- Datum: centre of the joint on top of a spray robot's lower arm. x up, y left, z back, in mm.
- Joint: twelve M8 screws on a 218 square, 0 and ±72 from mid-side; 8 mm dowels at (97, 97), (−97, −97).
- Elbow axis along y, at x 395, z −60. Reducer case: 220 flange against y 0, 186 body reaching left to y 42, twelve M8 on a 204 circle, the first 15° from x. Its two grease ports lie at y 11, 120° forward and 30° back from up.
- Right of y 0, the forearm's 244 hub turns there.
- Motor: face at (146, 70, −20), 110 square, 95 pilot, four 9 mm holes on a 130 circle, 220 long body rightward.
- Belt between y 98 and 118; pulleys 55 and 182; take-up ±1.5 along x.
- Cable duct between the belt's spans: it stands on the ear's floor, on two M5 screws at x 263 and 286, z −60.
- Stop pad 120 × 40 × 25 at (190, 65, −115), facing forward and 12° up, 58 kN. At full stretch a like pad on the forearm strikes the ear's back at (399, 65, 95).
- Peak elbow torque 2.0 kN m.
- Purged inside, overspray outside. Belt must be serviceable.
- Yearly: 80.

The head joins a square arm to a reducer at one side and must keep belt and motor in clean air. A hollow sand casting in A356 does both with little weight, and a pattern is affordable for 80 a year.

The box starts at the 244 mm joint and widens to about 320 mm, to take the motor crosswise. Past the motor it narrows to an ear on the left, so the forearm's hub can turn beside it. Most walls are about 10 mm; above x 170 the outside's draft thins them to 7 mm beside the covers. The motor's wall is 14 mm, and the ear's floor 22 mm, tapped right through for the reducer's M8 screws.

M6 screws in the motor's 9 mm holes leave 1.5 mm of slide each way. The pilot hole is lengthened to match, so the motor itself tensions the belt.

Large screwed openings on right and left give access to motor and belt. The stop pad lies in a pocket, and a rib behind it thickens the casting there to bear the 58 kN.

The model, in CadQuery:

```python
"""Arm head. The origin is on the lower arm's shoulder axis (axis 2); the brief's datum lies here at (940, 0, 20), and x, y and z run the same way. Axis 3 is the elbow's."""

from math import acos, atan2, cos, hypot, pi, radians, sin, tan
import cadquery as cq

ELBOW = (1335, -40)  # axis 3: along the lower arm, in front of its line
SHELL_BACK = 20  # the lower arm's shell lies behind axis 2
DRAFT, STOCK = 1, 3  # degrees on castings; machining stock
PLAY = 0.04
EASY = 0.2
LEAD_IN = 0.8
DOWEL_FLOAT = 1  # how far a dowel may lie from the middle of its slot
UP, DOWN = 1, -1  # the side of a plane that a tool comes from
NEAR, FAR = UP, DOWN  # on planes across y: the robot's right (-y) and left (+y)
PITCH = {4: 0.7, 5: 0.8, 6: 1, 8: 1.25, 16: 2}
TAP_DRILL = {4: 3.3, 5: 4.2, 6: 5, 8: 6.8, 10: 8.5, 16: 14}
DRILL_POINT = 140


def at_x(x, y=0, z=0):
    return cq.Plane((x, y, z), (0, 1, 0), (1, 0, 0))  # spots are (y, z)


def at_y(y, x=0, z=0):
    return cq.Plane((x, y, z), (1, 0, 0), (0, -1, 0))  # spots are (x, z)


def polar(r, angle):
    return r * cos(radians(angle)), r * sin(radians(angle))


def ring(r, count, start=0):
    return [polar(r, start + 360 * k / count) for k in range(count)]


def grid(xs, ys):
    return [(x, y) for x in xs for y in ys]


def square_row(line, offsets):
    """Spots along the four sides of a square."""
    return grid((-line, line), offsets) + grid(offsets, (-line, line))


def disc(d, x=0, y=0):
    return [(x, y, d / 2)]


def oblong(w, h, r, x=0, y=0):
    return [(x + i * (w / 2 - r), y + j * (h / 2 - r), r) for i, j in ((1, -1), (1, 1), (-1, 1), (-1, -1))]


def normals(circles):
    """The outward direction of the band from each circle to the next."""
    return [atan2(b[1] - a[1], b[0] - a[0]) - acos((a[2] - b[2]) / hypot(b[0] - a[0], b[1] - a[1])) for a, b in zip(circles, circles[1:] + circles[:1])]


def outline(plane, circles, inset=0, offset=0):
    """A band laid anticlockwise round circles (x, y, r); it passes outside those with r < 0."""
    sketch = cq.Workplane(plane).workplane(offset=offset)
    if len(circles) == 1:
        x, y, r = circles[0]
        return sketch.moveTo(x, y).circle(r - inset)
    ways = normals(circles)

    def rim(c, angle):
        return c[0] + (c[2] - inset) * cos(angle), c[1] + (c[2] - inset) * sin(angle)

    sketch = sketch.moveTo(*rim(circles[0], ways[-1]))
    for a, b, came, goes in zip(circles, circles[1:] + circles[:1], ways[-1:] + ways, ways):
        if a[2]:
            turn = (goes - came) % (2 * pi) - (2 * pi if a[2] < 0 else 0)
            sketch = sketch.threePointArc(rim(a, came + turn / 2), rim(a, goes))
        sketch = sketch.lineTo(*rim(b, goes))
    return sketch.close()


def prism(plane, circles, start, end, inset=0):
    """An outline extruded between two heights over a plane."""
    return outline(plane, circles, inset, start).extrude(end - start)


def across(circles, y0, y1, inset=0):
    return prism(at_y(0), circles, -y0, -y1, inset)


def loft(outlines):
    return cq.Workplane(obj=cq.Solid.makeLoft([o.val() for o in outlines], True))


def slab(circles, y, edge):
    """A side outline drawn from y = 0 out to y with draft, its outer edge rounded."""
    lean = abs(y) * tan(radians(DRAFT))
    body = loft([outline(at_y(0), circles), outline(at_y(y), circles, lean)])
    return body.edges(">Y" if y > 0 else "<Y").fillet(edge)


def section(x, y0, y1, z0, z1, r, r_far=None, parting=0):
    """A rounded box across x whose top and bottom fall away from the parting by the draft."""
    lean = tan(radians(DRAFT))

    def corner(y, radius, z, side):
        return y, z - side * (lean * abs(y - parting) + radius * hypot(1, lean)), radius

    far = r_far or r
    return outline(at_x(x), [(parting, z0, 0), corner(y1 - far, far, z0, -1), corner(y1 - far, far, z1, 1),
                             (parting, z1, 0), corner(y0 + r, r, z1, 1), corner(y0 + r, r, z0, -1)])


def drilled(plane, way, spots, d, depth, thread=(), sink=0, point=DRILL_POINT):
    """Like holes that enter at a plane. thread: size and depth."""
    if thread:
        size, deep = thread
        wall = [(size, 2), (size, -deep), (d, -deep)]
    elif sink:
        wall = [(sink + 4, 2), (d, (d - sink) / 2)]
    else:
        wall = [(d, 2)]
    tip = d / 2 / tan(radians(point / 2))
    points = [(0, 2), *wall, (d, -depth), (0, -depth - tip)]
    bit = cq.Workplane("XZ").polyline([(w / 2, way * z) for w, z in points]).close().revolve(360, (0, 0, 0), (0, 1, 0)).val()
    return cq.Workplane(plane).pushPoints(spots).eachpoint(lambda loc: bit.moved(loc), True)


def tapped(size, plane, way, spots, depth):
    return drilled(plane, way, spots, TAP_DRILL[size], depth + 2 * PITCH[size], thread=(size, depth))


def reamed(d, plane, way, spots, depth):
    return drilled(plane, way, spots, d, depth, sink=round(d) + 1)


def lead_in(plane, way, circles):
    """The chamfer at the mouth of a seat that another piece goes into."""
    return loft([outline(plane, circles, 0, -way * LEAD_IN), outline(plane, circles, -1, way * (1 - LEAD_IN))])


def dowel_slot(d, first, second):
    # A pilot or dowel at the first spot centres a joint; the dowel at the second clocks it in this slot, which points at the first
    dx, dy = second[0] - first[0], second[1] - first[1]
    step = DOWEL_FLOAT / hypot(dx, dy)
    return [(second[0] + side * step * dx, second[1] + side * step * dy, (d + PLAY) / 2) for side in (-1, 1)]


MOTOR_PILOT, MOTOR_CIRCLE = 95, 130
REDUCER_RIM, REDUCER_BODY = 220, 186
REDUCER_SPOTS = ring(102, 12, 15)
BUFFER, BUFFER_THICK, BUFFER_Y = oblong(40, 120, 3), 25, 65  # those of axis 3
SHELL_TO = 940
FLANGE_HALF = 122
FLANGE_R = 40
FLANGE_Z = (SHELL_BACK - FLANGE_HALF, SHELL_BACK + FLANGE_HALF)
FLANGE = at_x(SHELL_TO, z=SHELL_BACK)
SHELL_SPOTS = square_row(109, (-72, 0, 72))
SHELL_DOWELS = [(-97, -97), (97, 97)]
FLANGE_FACE = oblong(264, 264, 50)
HEAD_Y, EAR_R, HEAD_STATION = 160, 128, 1110
HEAD_NEAR = [(1070, FLANGE_Z[0] + 30, 30), (1160, FLANGE_Z[0] + 40, 40), (1478, 90, -300), (1148, FLANGE_Z[1] - 30, 30), (1070, FLANGE_Z[1] - 30, 30)]
HEAD_FAR = [(1070, FLANGE_Z[0] + 30, 30), (1190, FLANGE_Z[0] - 60, -60), (*ELBOW, EAR_R), (1228, FLANGE_Z[1] - 260, 260), (1070, FLANGE_Z[1] - 30, 30)]
HEAD_ROWS = [(SHELL_TO - STOCK, -FLANGE_HALF, FLANGE_HALF, FLANGE_R, FLANGE_R), (SHELL_TO + 22, -FLANGE_HALF, FLANGE_HALF, FLANGE_R, FLANGE_R),
             (1000, -HEAD_Y - STOCK, 128, 12, 36), (HEAD_STATION, -HEAD_Y - STOCK, HEAD_Y + 2, 12, 14)]  # x, y0, y1, corners right and left
ELBOW_SEAT = at_y(0, *ELBOW)
ELBOW_MOTOR_SEAT, TAKE_UP = at_y(70, 1086, 0), 1.5  # the motor slides so far either way on M6 screws, to tension the belt
HEAD_COVER_SEAT = at_y(-HEAD_Y, 1086)
HEAD_COVER = [(74, -62, 32), (392, 90, -308), (62, 111, 22), (-58, 109, 24), (-58, -70, 24)]
HEAD_COVER_SPOTS = [(-76, -30), (-76, 70), (-52, -88), (20, -88), (92, -80), (92, -5), (78, 105), (10, 127), (-62, 127)]
EAR_COVER_SEAT = at_y(HEAD_Y - 2, *ELBOW)
EAR_COVER = [(-138, -20, 22), (-145, -122, -78), (0, 0, 110), (-107, -78, 242), (-138, 140, 22)]
EAR_COVER_SPOTS = [(-153, -10), (-153, 65), (-149, 150), (-50, 150), (50, 98), polar(104, 0), polar(104, -60), polar(104, -120)]
EAR_FLOOR = 22
EAR_GREASE_ANGLES = (120, -30)  # the grease of axis 3 is changed through two plugs in the ear, which meet ports in the reducer's case
DUCT_SPOTS = grid((1203, 1226), (ELBOW[1],))
REDUCER_PILOT = disc(REDUCER_BODY + PLAY)
MOTOR_SLOT = [(x, 0, (MOTOR_PILOT + EASY) / 2) for x in (-TAKE_UP, TAKE_UP)]
SHELL_SLOT = dowel_slot(8, *SHELL_DOWELS)
FOLD_BUFFER = cq.Plane(
    cq.Location((1130, BUFFER_Y, -95.5)) * cq.Location((0, 0, 0), (0, 1, 0), 180 - 12) * cq.Location((0, 0, 0), (1, 0, 0), DRAFT)
)
FOLD_BEAM, EAR_RIB = oblong(54, 170, 4, 0, -10), disc(100, 1333, 153)  # inside the head: under the stop pad's pocket, and where the forearm's pad strikes the ear


def radial(angle):
    """A plane on the ear's rim, facing away from axis 3."""
    x, z = polar(1, -angle)
    return cq.Plane((ELBOW[0] + EAR_R * x, EAR_FLOOR / 2, ELBOW[1] + EAR_R * z), (0, 1, 0), (x, 0, z))


def head_skin(behind):
    return (
        slab(HEAD_NEAR, HEAD_ROWS[-1][1], HEAD_ROWS[-1][3])
        .union(slab(HEAD_FAR, HEAD_ROWS[-1][2], HEAD_ROWS[-1][4]))
        .cut(behind)
        .union(loft([section(x, y0, y1, *FLANGE_Z, r0, r1) for x, y0, y1, r0, r1 in HEAD_ROWS]))
        .union(across(disc(REDUCER_RIM + 4, *ELBOW), -STOCK, 1))
        .cut(prism(FOLD_BUFFER, BUFFER, 0, BUFFER_THICK, -1))
    )


def head_room(behind):
    z0, z1 = FLANGE_Z[0] + 10, FLANGE_Z[1] - 10
    rows = [(SHELL_TO - 10, -91, 91, -71, 111, 18), (SHELL_TO + 28, -91, 91, -71, 111, 18), (1008, -149, 118, z0 + 1, z1 - 1, 8, 26), (HEAD_STATION + 6, -149, 147, z0 + 1, z1 - 1, 8, 8)]
    return (
        across(HEAD_NEAR, -150, EAR_FLOOR, 10)
        .union(across(HEAD_FAR, EAR_FLOOR, 148, 10))
        .cut(behind)
        .union(loft([section(*row) for row in rows]))
        .cut(prism(ELBOW_MOTOR_SEAT, oblong(146, 320, 10), STOCK, -14))  # the motor's wall
        .cut(prism(FOLD_BUFFER, FOLD_BEAM, 4, -16))
        .cut(across(EAR_RIB, 0, HEAD_Y))
        .union(prism(ELBOW_MOTOR_SEAT, disc(MOTOR_PILOT - 2 * STOCK), 10, -20))
        .union(across(disc(REDUCER_BODY - 2 * STOCK, *ELBOW), -10, 30))
        .union(prism(HEAD_COVER_SEAT, HEAD_COVER, 8, -16, 12))
        .union(prism(EAR_COVER_SEAT, EAR_COVER, -8, 16, 13))
    )


behind = cq.Workplane(at_x(HEAD_STATION)).rect(1000, 1000).extrude(-200)
skin = head_skin(behind)
room = head_room(behind)

# Milled faces and seats
part = (
    skin.cut(room)
    .cut(prism(FLANGE, FLANGE_FACE, 0, -STOCK))
    .cut(prism(FLANGE, SHELL_SLOT, 12, 0))
    .cut(prism(HEAD_COVER_SEAT, HEAD_COVER, 0, STOCK + 1, -14))
    .cut(prism(ELBOW_SEAT, disc(230), 0, STOCK))
    .cut(prism(ELBOW_SEAT, REDUCER_PILOT, -23, 0))
    .cut(prism(ELBOW_MOTOR_SEAT, oblong(113 + 2 * TAKE_UP, 113, 6), 0, STOCK))
    .cut(prism(ELBOW_MOTOR_SEAT, MOTOR_SLOT, -15, 0))
    .cut(prism(EAR_COVER_SEAT, EAR_COVER, 0, -5, -0.5))
    .cut(lead_in(FLANGE, DOWN, SHELL_SLOT))
    .cut(lead_in(ELBOW_SEAT, NEAR, REDUCER_PILOT))
)

# Screw and dowel holes
part = (
    part.cut(tapped(8, FLANGE, DOWN, SHELL_SPOTS, 18))
    .cut(reamed(8, FLANGE, DOWN, SHELL_DOWELS[:1], 12))
    .cut(tapped(4, HEAD_COVER_SEAT, NEAR, HEAD_COVER_SPOTS, 20))
    .cut(tapped(4, EAR_COVER_SEAT, FAR, EAR_COVER_SPOTS, 12))
    .cut(tapped(8, ELBOW_SEAT, NEAR, REDUCER_SPOTS, 25))
    .cut(tapped(6, ELBOW_MOTOR_SEAT, NEAR, ring(MOTOR_CIRCLE / 2, 4, 45), 16))
    .cut(tapped(5, at_y(EAR_FLOOR), FAR, DUCT_SPOTS, 11))
    .cut(tapped(16, at_y(0), NEAR, [(1289, 89)], 26))
)
for angle in EAR_GREASE_ANGLES:
    part = part.cut(drilled(radial(angle), UP, [(0, 0)], TAP_DRILL[10], EAR_R - REDUCER_BODY / 2 + 1, thread=(10, 15)))

# One of a pair across a joint: a two-pin gauge enters both only in the parked pose, and so masters the axis
part = part.cut(drilled(radial(-15), UP, [(0, 0)], 4, 5.5, point=118))

result = part
```
